This part lets a thumb or finger drive one blade of a pair of small scissors. Measure from the pivot axis at the blade's inner face (z = 0), with x running back from the pivot, in mm.

The blade's steel tang is 1.5 thick (z = 0 to 1.5). It runs from x = 19 to 42, between y = 3 and 8 at its root and 3.8 and 7.8 at its end, with notches of 1.5 radius centred at (32, 8.4) and (37, 3). The tang must neither pull out nor rock.

The opposing handle lies across the line y = 0 in the same plane. Closed, the two must meet on that line and take any further squeeze. Stay within x = 12 to 85, y = 0 to 35 and z = ±4. The finger opening must be at least 23 × 18, centred at least 55 behind the pivot.

Design for 100 N from the finger, dishwashers and steam at 121 °C. We need 600,000 a year.

Plastic moulded straight round the tang fills its notches, so nothing has to be fitted or glued. I choose PBT with 30% glass, which stays solid well above 121 °C. Its life in repeated steam has to be tested.

The mould parts on the blade's inner face, with 2° of draft. The shank is 5.4 mm thick about that plane, which leaves 1.2 mm over the tang's outer face. Where the tang ends, the shank is 9.4 mm wide and sees about 100 × 19 / 80 = 24 MPa.

The opening is 26.2 × 21 mm, centred at x = 60.8, and flares toward both faces for comfort and release from the mould. The ring is 3.6 to 4 mm wide and 6.2 mm thick.

A stop reaches down to y = 0 at x = 60.6, almost in line with the finger, so a hard squeeze passes straight through it. Its 2.8 × 2.6 mm oval face carries 100 / 5.7 = 18 MPa.

The model, in CadQuery:

```python
"""Handle."""

import math
import cadquery as cq

BLADE_T = 1.5
EDGE_ANGLE = 60
EDGE = [(-52, 0.3), (-28, 3.1), (-3, 5.2)]  # one arc, as ground; with the stops touching, the edges have crossed by 0.6 at the tips
FLANK = [(6, 5.5), (16, 6.2)]  # behind the pivot the blank lies inside the wheel's path, and keeps a blunt land for the finger
RUN_ON, RUN_OUT = 17, (19, 8.9)  # the bevel runs straight on to the handle's nose, and out in the wheel's rounded corner
HEEL, THROAT, HEEL_R = (3.8, -6.4), (19.8, 2.9), 8
TANG_X, TANG_R, ROOT_R = 42, 1, 4
TANG = [(19, 8), (TANG_X, 7.8), (TANG_X, 3.8)]  # widest at its root, where the hand bends it most
NOTCHES, NOTCH_R = [(32, 8.4), (37, 3)], 1.5  # they key the tang into the plastic
LOOP_X = 60.8
LOOP = cq.Location((LOOP_X, 16.1, 0), (0, 0, 4))
LOOP_A, LOOP_B = 17.1, 14.1  # half axes of the loop
OPENING_A, OPENING_B = 13.1, 10.5  # half axes of the finger opening
LOOP_T, SHANK_T = 6.2, 5.4
FLARE = 2.5  # from the finger opening up to the loop's crest
BLEND = 10  # from the crest down to the shank
NOSE = [(14.9, 9), (14.1, 7.2), (22.6, 1.2)]
SHANK_ROOT = [(60, 2.1), (60, 12.4)]  # inner and outer side, run on into the loop
NECK_R, RIM_R, NOSE_R = 4.3, 0.9, 0.3
DRAFT = 2
STOP_X = 60.6
STOP = [(0, 1.4, 1.3), (0.8, 1.6, 1.45), (1.5, 2.1, 1.7), (2.5, 4, 2.1)]  # y, half width, half thickness


def corner(point):
    """Selects the upright edge of the blade at this corner of its outline."""
    return cq.selectors.NearestToPointSelector((*point, BLADE_T / 2))


def bevel_cut():
    """The bevel runs straight on from the pivot, and runs out under the handle's nose."""
    along = cq.Edge.makeThreePointArc(*[cq.Vector(*p) for p in EDGE]).tangentAt(1)
    start = cq.Vector(*EDGE[-1]) + along * RUN_ON
    path = cq.Edge.makeTangentArc(start, along, cq.Vector(*RUN_OUT))
    bevel = BLADE_T / math.tan(math.radians(EDGE_ANGLE))
    return (
        cq.Workplane(cq.Plane(start, cq.Vector(0, 0, 1).cross(along), along))
        .polyline([(bevel, -BLADE_T), (bevel, 2 * BLADE_T), (-2 * bevel, 2 * BLADE_T)])
        .close()
        .sweep(path)
    )


def blade_tang():
    """The blade from behind the pivot to the end of its tang."""
    tang = cq.Workplane().polyline([*FLANK, *TANG, THROAT, HEEL]).close().extrude(BLADE_T)
    tang = tang.edges(corner(THROAT)).fillet(HEEL_R)
    tang = tang.edges(corner(FLANK[1]) + corner(TANG[0])).fillet(ROOT_R)
    tang = tang.cut(cq.Workplane().pushPoints(NOTCHES).circle(NOTCH_R).extrude(BLADE_T))
    tang = tang.edges("|Z").filter(lambda e: e.Center().x > NOTCHES[0][0] - NOTCH_R).fillet(TANG_R)
    return tang.cut(bevel_cut())


def neck(start, end, far, inset):
    """The arc from this side of the shank to the loop, and the loop's angle where it arrives, between 180 and far."""
    along = (end - start).normalized()
    inward = cq.Vector(-along.y, along.x)
    a, b, radius = LOOP_A - inset, LOOP_B - inset, NECK_R + inset
    near = 180
    for _ in range(60):
        angle = (near + far) / 2
        cos, sin = math.cos(math.radians(angle)), math.sin(math.radians(angle))
        touch = cq.Vector(a * cos, b * sin)
        outward = cq.Vector(b * cos, a * sin).normalized()
        centre = touch + outward * radius
        if (centre - start).dot(inward) > -NECK_R:
            near = angle
        else:
            far = angle
    middle = centre + (inward - outward).normalized() * radius
    return [centre + inward * radius, middle, touch], angle


def handle_outline(z):
    """Shank and loop at the height z, drawn in from the parting line by the draft."""
    inset = abs(z) * math.tan(math.radians(DRAFT))
    plane = cq.Plane(LOOP)
    shank = [plane.toLocalCoords(cq.Vector(*p)) for p in [*NOSE, *SHANK_ROOT]]

    nose = []
    for i in range(len(NOSE)):
        before = (shank[i] - shank[i - 1]).normalized()
        after = (shank[i + 1] - shank[i]).normalized()
        nose.append(shank[i] + (after - before) * (inset / before.cross(after).z))

    inner, inner_angle = neck(shank[2], shank[3], 270, inset)
    outer, outer_angle = neck(shank[4], shank[0], 90, inset)
    a, b = LOOP_A - inset, LOOP_B - inset
    outline = cq.Wire.assembleEdges(
        [
            cq.Edge.makeLine(nose[0], nose[1]),
            cq.Edge.makeLine(nose[1], nose[2]),
            cq.Edge.makeLine(nose[2], inner[0]),
            cq.Edge.makeThreePointArc(*inner),
            cq.Edge.makeEllipse(a, b, angle1=inner_angle, angle2=360),
            cq.Edge.makeEllipse(a, b, angle1=0, angle2=outer_angle),
            cq.Edge.makeThreePointArc(*outer[::-1]),
            cq.Edge.makeLine(outer[0], nose[0]),
        ]
    )
    return outline.moved(LOOP * cq.Location((0, 0, z)))


def handle_contour():
    """The handle's thickness, outward from the finger opening: flare, crest, blend and flat shank."""
    crest, high, low = OPENING_A + FLARE, LOOP_T / 2, SHANK_T / 2
    flare = [(OPENING_A, 0), (OPENING_A + FLARE / 20, high / 2), (crest - FLARE / 2, high), (crest, high)]
    blend = [(crest, high), (crest + FLARE, high), (crest, low), (crest + BLEND, low)]
    ring = (
        cq.Workplane("XZ")
        .moveTo(*flare[0])
        .bezier(flare[1:], includeCurrent=True)
        .bezier(blend[1:], includeCurrent=True)
        .lineTo(LOOP_X, low)
        .lineTo(LOOP_X, -low)
        .lineTo(crest + BLEND, -low)
        .bezier([(x, -y) for x, y in blend[-2::-1]], includeCurrent=True)
        .bezier([(x, -y) for x, y in flare[-2::-1]], includeCurrent=True)
        .close()
        .revolve(360, (0, 0, 0), (0, 1, 0))
    )
    squeeze = cq.Matrix([[1, 0, 0, 0], [0, OPENING_B / OPENING_A, 0, 0], [0, 0, 1, 0], [0, 0, 0, 1]])
    return cq.Workplane(obj=ring.val().transformGeometry(squeeze).moved(LOOP))


def rim_edges(sides):
    """The edges of these side walls that keep clear of the parting line."""
    return [edge for side in sides for edge in side.Edges() if all(abs(end.Z) > SHANK_T / 4 for end in edge.Vertices())]


def handle_body():
    """Alike on both faces, so that the loops lie level; the tang sits to one side of the middle."""
    drafted = cq.Solid.makeLoft([handle_outline(z) for z in (-LOOP_T, 0, LOOP_T)], True)
    body = cq.Workplane(obj=drafted).intersect(handle_contour())

    slant = (cq.Vector(*NOSE[1]) + cq.Vector(*NOSE[2])) / 2

    def from_slant(face):
        return (face.Center() - slant).Length

    sides = [face for face in body.faces().vals() if abs(face.normalAt().z) < 0.1]
    body = body.newObject(rim_edges(sorted(sides, key=from_slant)[2:])).fillet(RIM_R)
    body = body.newObject(rim_edges(sorted(body.faces().vals(), key=from_slant)[:2])).fillet(NOSE_R)

    # closing stop
    sections = [
        cq.Workplane("XZ", origin=(STOP_X, y, 0)).ellipse(half_width, half_thickness).val()
        for y, half_width, half_thickness in STOP
    ]
    return body.union(cq.Workplane(obj=cq.Solid.makeLoft(sections)))


result = handle_body().cut(blade_tang())  # both blades have the same tang
```
